- Job: moves the drawer of a bench thermal cycler 57 mm out and back in about 1.4 s each way.
- Datum: centre of the heat sink's underside, x right, y backwards, z up, mm.
- The rack travels with the sink and bears on its underside, which has M3 threads at (41, ±15).
- Pinion: PA6, module 0.8, 16 teeth, 20°, at z −0.7 to −4.7. Its upright axis is at x 57.9, and at y −19 with the drawer shut, y 38 with it open.
- Force at the teeth: 7 N in normal use; a clutch slips at 13 N.
- Keep clear of: cooling fins out to x 35.3; 6.2 mm washers at (42.5, ±29.5); a collar under the pinion, 10 across, top at z −4.7.
- Runs dry, on a warm heat sink.
- Yearly need: 1,500.

A light load, dry running and 1,500 a year point to a moulded rack. Acetal is chosen because it slides well on the PA6 pinion; two parts of the same plastic would wear faster.

The stroke needs 57 / 2.51 = 22.7 tooth pitches. With 27 teeth, two still lie beyond the pinion's axis at each end of travel. The tooth flanks have no draft, so the pinion bears across the whole shared width of 3.3 mm; bar and pads have 0.6°. With the slip load of 13 N at a tooth's tip, the root sees 13 × 1.72 / 2.0 = 11 MPa. The teeth are thinned for 0.16 mm of backlash in the pair.

The rack is 4 mm thick, which keeps it 0.7 mm above the collar. Behind the teeth it is a bar only 4 mm wide, because the washers come within 0.9 mm of it. Two pads, 12 × 8 mm, reach inwards to the screws and stop 1.7 mm from the fins.

The part in CadQuery (millimetres):

```python
"""Rack."""

import math
import cadquery as cq


def tan(degrees):
    return math.tan(math.radians(degrees))


SIDES = (-1, 1)
M3_CLEAR = 3.4
DRAFT = 0.6
BLOCK_Y = -5
GEAR_M = 0.8
RACK_TEETH = 27
BACKLASH = 0.16
TOOTH = math.pi * GEAR_M
RACK_X = 51.5
RACK_T = 4
RACK_W = 5
PINION_Y = -24
RACK_SCREWS = [(41, s * 15) for s in SIDES]

first = PINION_Y - BLOCK_Y - 1.5 * TOOTH
root, tip, half = -1.25 * GEAR_M, 0.9 * GEAR_M, TOOTH / 4 - BACKLASH / 4

pad = cq.Sketch().rect(12, 8).vertices().fillet(2)
corners = [(x, s * (half - x * tan(20))) for x, s in ((root - 0.1, -1), (tip, -1), (tip, 1), (root - 0.1, 1))]
tooth = cq.Sketch().polygon(corners + corners[:1])

rack = (
    cq.Workplane("XY")
    .moveTo(RACK_X - RACK_W, first - TOOTH / 2)
    .rect(RACK_W + root, RACK_TEETH * TOOTH, centered=False)
    .extrude(-RACK_T, taper=DRAFT)
    .pushPoints([(x + 2, y) for x, y in RACK_SCREWS])
    .placeSketch(pad)
    .extrude(-RACK_T, taper=DRAFT)
    .pushPoints([(RACK_X, first + k * TOOTH) for k in range(RACK_TEETH)])
    .placeSketch(tooth)
    .extrude(-RACK_T)
    .pushPoints(RACK_SCREWS)
    .hole(M3_CLEAR)
)

result = rack
```
